- A knob near the front end of a pipetting robot's arm. It holds down the top of the arm's sheet cover, and fingers hold it to push the arm sideways during calibration, with the drives off.
- Datum: the axis of the fixing thread, at the cover's upper face. The cover is 1.5 mm thick with a 4.5 mm hole. Directly below it the aluminium beam has an M4 thread, 10 mm deep.
- The beam supports the cover from 6.5 mm left to 17 mm right of the axis, and 10 mm forward.
- The moving head has a sheet front whose lower edge passes 3 mm above the cover. It comes as near as 7 mm behind the axis.
- Load: 12 N sideways, the friction of the arm's carriage.
- Bare fingers touch it, and it is wiped daily with 70% ethanol.
- Quantity: 300 a year.

Everything here is round about one axis, so the knob and its stud are turned in one piece from bar. Stainless 303 cuts cleanly, takes a polish and stands daily ethanol.

A flange 14 mm across and 2 mm thick spreads the clamping over the 4.5 mm hole. It stays below the head's sheet. Above it the knob is at most 8.5 mm across, which leaves 7 - 4.25 = 2.75 mm to the sheet at the end of its travel.

The knob stands 11.5 mm above the cover. A 5.5 mm neck widens into the head, so fingertips can hold under it, and the top edge is rounded to 2.5 mm.

The M4 stud is 9 mm long. Its first 1.5 mm is undercut to 3 mm diameter, just the cover's thickness, so the flange seats before the thread runs out. The other 7.5 mm is in the beam. Even without the flange's support, 12 N at the top gives 12 x 13 / 2.65 mm³ = 59 MPa at the foot of the undercut, which this steel bears easily.

The model, in FreeCAD:

```python
"""Arm knob."""

import math

import FreeCAD as App
import Part
from FreeCAD import Vector

# Half section in the XZ plane, with the top outer corner rounded
radius = 2.5
centre = Vector(4.25 - radius, 0, 11.5 - radius)
middle = centre + Vector(math.sqrt(0.5), 0, math.sqrt(0.5)) * radius
arc_start = Vector(4.25, 0, 11.5 - radius)
arc_end = Vector(4.25 - radius, 0, 11.5)

profile = [(0, -9), (2, -9), (2, -1.5), (1.5, -1.5), (1.5, 0), (7, 0), (7, 2), (2.75, 2), (2.75, 6), (4.25, 7.5)]
side = Part.makePolygon([Vector(r, 0, z) for r, z in profile] + [arc_start])
rounding = Part.Arc(arc_start, middle, arc_end).toShape()
top = Part.makePolygon([arc_end, Vector(0, 0, 11.5), Vector(0, 0, -9)])
section = Part.Face(Part.Wire(side.Edges + [rounding] + top.Edges))

knob = section.revolve(Vector(0, 0, 0), Vector(0, 0, 1), 360)

result = knob
Part.show(result)
```
